Needed at 200,000 a year: the last gear of a floor robot's wheel drive, which also carries the wheel. Distances run outwards along its axis from the gearbox's inboard face: a plain bearing of 7.2 mm bore from 1.6 to 8.45 mm, closed at its inner end; a nylon pinion (12 teeth, module 0.6, shift +0.3) at 18 mm centres from 8.1 to 13.6 mm, to be geared down 4:1 in a round room of 31 mm; a second plain bearing of 8.2 mm bore from 13.8 to 24 mm; and the wheel hub's square socket, 5.72 mm across, from 24.3 to 30 mm, with a 2.9 mm tapping screw through its end. Both bores and the socket narrow by 0.6° a side, away from the teeth, from the sizes given. The wheel's load acts at 25.5 mm, 11 N in use and 84 N when someone leans on the robot; it turns at 78 rpm, and a jam brings 0.65 N m.

One moulding does the work of gear, shaft and coupling, so nothing has to be pressed together. Acetal runs greased in plain plastic bearings and is stiff enough for the overhung wheel.

A ratio of 4:1 asks for 48 teeth of module 0.6, here with -0.3 shift and a 4.8 mm face. Outboard of them the shaft is 8 mm thick, and inboard the journal is 7 mm. Both taper by 0.6° a side, so they leave the mould.

The square end is 5.6 mm. At 0.65 N m its shear stress is about 20 MPa. It holds a pilot hole for the screw.

A 3.8 mm bore from the inner end cores the thick shaft, and a recess leaves a 2.2 mm web, both against sink marks. The journal stops 0.7 mm short of the bearing's closed end, which leaves room for the gate's mark.

CAD program (build123d, mm):

```python
"""Axle gear. Along z, outwards from the gearbox's inboard face: journal, teeth, shaft, square end."""

import math
from build123d import *

DRAFT = 0.6
GATE_GAP = 0.7
PILOT = 2.3
PRESSURE_ANGLE, ADDENDUM, THINNING = 20, 0.9, 0.1
AXLE_GEAR = (0.6, 48, -0.3)  # module, teeth, profile shift
SHAFT_D, SQUARE = 8, 5.6  # each at its thick end
ARM_FLOOR = 1.6


def tan(angle):
    return math.tan(math.radians(angle))


def polar(r, angle, centre=(0, 0)):
    return centre[0] + r * math.cos(math.radians(angle)), centre[1] + r * math.sin(math.radians(angle))


def outline(points, r=0):
    """A closed sketch through points; an entry of four numbers is an arc through the first two to the last two."""
    edges, here = [], tuple(points[0])
    for step in [*points[1:], points[0]]:
        there = tuple(step[-2:])
        if math.dist(here, there) > 1e-6:
            edges.append(Edge.make_three_point_arc(here, step[:2], there) if len(step) == 4 else Edge.make_line(here, there))
        here = there
    face = Face(Wire(edges))
    face = face if face.normal_at().Z > 0 else Face(Wire(edges).mirror(Plane.XY))
    return face.fillet_2d(r, face.vertices()) if r else face


def rect(x0, x1, y0, y1, r=0):
    return outline([(x0, y0), (x1, y0), (x1, y1), (x0, y1)], r)


def centred(x, y, length, width, r=0):
    return rect(x - length / 2, x + length / 2, y - width / 2, y + width / 2, r)


def prism(sketch, z0, z1, angle=0, plane=Plane.XY):
    """The sketch, true at z0, extruded to z1; it narrows on the way by the draft angle."""
    solid = Solid.extrude(Pos(0, 0, z0) * sketch, (0, 0, z1 - z0))
    if angle:
        sides = [face for face in solid.faces() if abs(face.normal_at().Z) < 0.01]
        solid = solid.draft(sides, Plane((0, 0, z0), z_dir=(0, 0, z1 - z0)), angle)
    return plane.location * solid


def drafted(sketch, z0, z1, plane=Plane.XY):
    return prism(sketch, z0, z1, DRAFT, plane)


def pin(x, y, d, z0, z1, angle=DRAFT, plane=Plane.XY):
    """A round pin or hole, d across at z0, that narrows toward z1."""
    base, length = Plane((x, y, z0), x_dir=(1, 0, 0), z_dir=(0, 0, z1 - z0)), abs(z1 - z0)
    return plane.location * (Solid.make_cone(d / 2, d / 2 - length * tan(angle), length, base) if angle else Solid.make_cylinder(d / 2, length, base))


def pilots(points, d, top, floor, plane=Plane.XY):
    """Pilot holes with a lead-in."""
    return [hole for x, y in points for hole in (pin(x, y, d, top, floor, 0.55, plane), pin(x, y, d + 0.6, top, top + math.copysign(0.4, floor - top), 45, plane))]


def turned(profile, a0=0, a1=360, at=(0, 0)):
    """A profile of (radius, z), revolved about an upright axis."""
    return Pos(*at) * Rot(0, 0, a0) * Solid.revolve(Plane.XZ.location * outline(profile), a1 - a0, Axis.Z)


def solids_of(shapes):
    return [solid for shape in shapes for item in (shape if isinstance(shape, list) else [shape]) for solid in item.solids()]


def join(*shapes):
    add(solids_of(shapes))


def cut(*shapes):
    add(solids_of(shapes), mode=Mode.SUBTRACT)


def tooth_sketch(module, count, shift):
    """Involute teeth, one centred on x."""
    pitch, alpha = module * count / 2, math.radians(PRESSURE_ANGLE)
    base, tip, root = pitch * math.cos(alpha), pitch + module * (ADDENDUM + shift), pitch - module * (1.25 - shift)
    foot = max(base, root)

    def half(r):
        roll = math.acos(base / r)
        return math.degrees((math.pi / 2 + 2 * shift * math.tan(alpha) - THINNING) / count + math.tan(alpha) - alpha - math.tan(roll) + roll)

    points, mid = [], (foot + tip) / 2
    for k in range(count):
        a = 360 * k / count
        points += [polar(root, a - half(foot)), polar(foot, a - half(foot)), (*polar(mid, a - half(mid)), *polar(tip, a - half(tip))),
                   polar(tip, a + half(tip)), (*polar(mid, a + half(mid)), *polar(foot, a + half(foot))), polar(root, a + half(foot))]
    return outline(points)


def square(grow=0):
    return centred(0, 0, SQUARE + 2 * grow, SQUARE + 2 * grow, 0.4)


with BuildPart() as gear:
    add(prism(tooth_sketch(*AXLE_GEAR), 8.6, 13.4))
    cut(turned([(5.4, 13.4), (5.6, 10.8), (11.2, 10.8), (11.4, 13.4)]))
    join(pin(0, 0, 7, 8.6, ARM_FLOOR + GATE_GAP), pin(0, 0, SHAFT_D, 13.4, 24.2), drafted(square(), 24.2, 30))
    cut(pin(0, 0, 3.8, ARM_FLOOR + GATE_GAP, 19), pilots([(0, 0)], PILOT, 30, 21))

result = gear.part
```
